An aquarium pump sits on a long channel-shaped ABS cradle, open underneath. This part closes it and holds the pump's two removable end covers. Lengths count from the middle; heights from this part's underside.

- Channel: 36.7 mm wide outside and 33.4 mm inside at its rim, which lies at 1.5 mm height, with a locating peg of about 2.5 mm at the middle. Between ±33.5 it narrows to a waist, 26.7 mm outside and 23.4 mm inside at the middle.
- Each cover has a foot 21 mm wide that slides in from the end; its sole runs at 4 mm height and its nose must stop at 83.
- Under the foot a barb 3 mm wide, with a square outward face at 113, reaches down to 0.2 mm height.
- The covers come off by fingernail, without tools, every few weeks, and take a 30 N pull.
- Motor screws at ±10 need access for a 5.5 mm head. Rubber mounts with 8.4 mm necks pass at ±73.5.
- A base 1.5 mm below extends to ±101.
- Salt water; 30,000 a year.

The cradle is an open channel and twists easily; a plate welded under it makes a box. So the plate is ABS too, injection moulded, 222 x 36.6 x 1.5 mm, and 244 mm long over its latches.

Each latch is a leaf 10 mm wide cut free in the plate, from 98 to 122. It lies almost wholly past the base, where a fingernail reaches it. The barb drops into a 5 x 4 mm eye, so a pull runs in line with the leaf: 30 N on 6 x 1.5 mm is 3.3 MPa. To free the barb the tip moves about 2.7 mm, roughly 1% strain.

The stops for the feet stand on this same plate, so stop and catch don't depend on the weld's position. Rails carry the soles. The peg's hole and four long ribs inside the channel walls locate the plate. Holes of 7 mm pass screws and driver, and 8.4 mm holes take the mounts.

The part in CadQuery (millimetres):

```python
"""Cradle plate. Welded under the cradle, it closes the channel to a box that does not twist. A fingernail pulls a latch's tip down to free its end cover."""

import cadquery as cq

FINE_DRAFT = 0.55
FOOT_AT = 10
FOOT_D = 7
DAMPER_AT = 73.5
DAMPER_NECK = 8.4
PLATE_SIZE = (222, 36.6, 1.5)
CRADLE_H = 8
CRADLE_WALL = 1.8
CRADLE_W = 18.5
WAIST_END = 33.5
SLIDE_W = 10.5
SLIDE_H = 5.5
SLIDE_FROM = 83
LATCH_W = 10
LATCH_SLOT = 1.2
LATCH_ROOT = 98
LATCH_TIP = 122
CATCH_AT = 113
BARB_W = 3
RAIL_END = 103
EYE_L = 5
EYE_W = BARB_W + 1
CATCH_PLAY = 0.2
STOP_L = 4
PEG_D = 2.5


def corners(x, y):
    return [(i * x, j * y) for i in (1, -1) for j in (1, -1)]


length, width, t = PLATE_SIZE
start, end, sole = WAIST_END + 0.8, length / 2 - 0.3, t + CRADLE_H - SLIDE_H
stop = SLIDE_FROM - STOP_L / 2

latches = cq.Workplane("XY").rect(2 * LATCH_TIP, LATCH_W).extrude(t).edges("|Z").fillet(2)

# their eyes take a pull in line with the leaf
eyes = (
    cq.Workplane("XY")
    .rarray(2 * (CATCH_AT + CATCH_PLAY) - EYE_L, 1, 2, 1)
    .rect(EYE_L, EYE_W)
    .extrude(t)
    .edges("|Z")
    .fillet(0.4)
)

plate = (
    cq.Workplane("XY")
    .rect(length, width)
    .extrude(t)
    .edges("|Z")
    .fillet(6)
    .union(latches)
    .pushPoints(corners(length / 2, (LATCH_W + LATCH_SLOT) / 2))
    .slot2D(length - 2 * LATCH_ROOT, LATCH_SLOT)
    .cutBlind(t)
    .cut(eyes)
    .pushPoints([(0, 0)])
    .circle(PEG_D / 2 + 0.02)
    .cutBlind(t)
    .rarray(2 * DAMPER_AT, 1, 2, 1)
    .circle(DAMPER_NECK / 2)
    .cutBlind(t)
    .rarray(2 * FOOT_AT, 1, 2, 1)  # for the motor screws and their driver
    .circle(FOOT_D / 2)
    .cutBlind(t)
)

# these locate it in the cradle's walls
rails = (
    cq.Workplane("XY", origin=(0, 0, t))
    .pushPoints(corners((start + RAIL_END) / 2, CRADLE_W - CRADLE_WALL - 0.7))
    .rect(RAIL_END - start, 1.1)
    .extrude(2)
)

# the end covers' feet slide on these
slides = (
    cq.Workplane("XY", origin=(0, 0, t))
    .pushPoints(corners((stop + end) / 2, SLIDE_W - 2.5))
    .rect(end - stop, 1.2)
    .extrude(sole - t - 0.05, taper=FINE_DRAFT)
)

# and stop against these, so that stop and catch are on one piece
stops = (
    cq.Workplane("XY", origin=(0, 0, t))
    .pushPoints(corners(stop, SLIDE_W - 2.5))
    .rect(STOP_L, 1.2)
    .extrude(sole - t + 2.5, taper=FINE_DRAFT)
)

result = plate.union(rails).union(slides).union(stops)
```
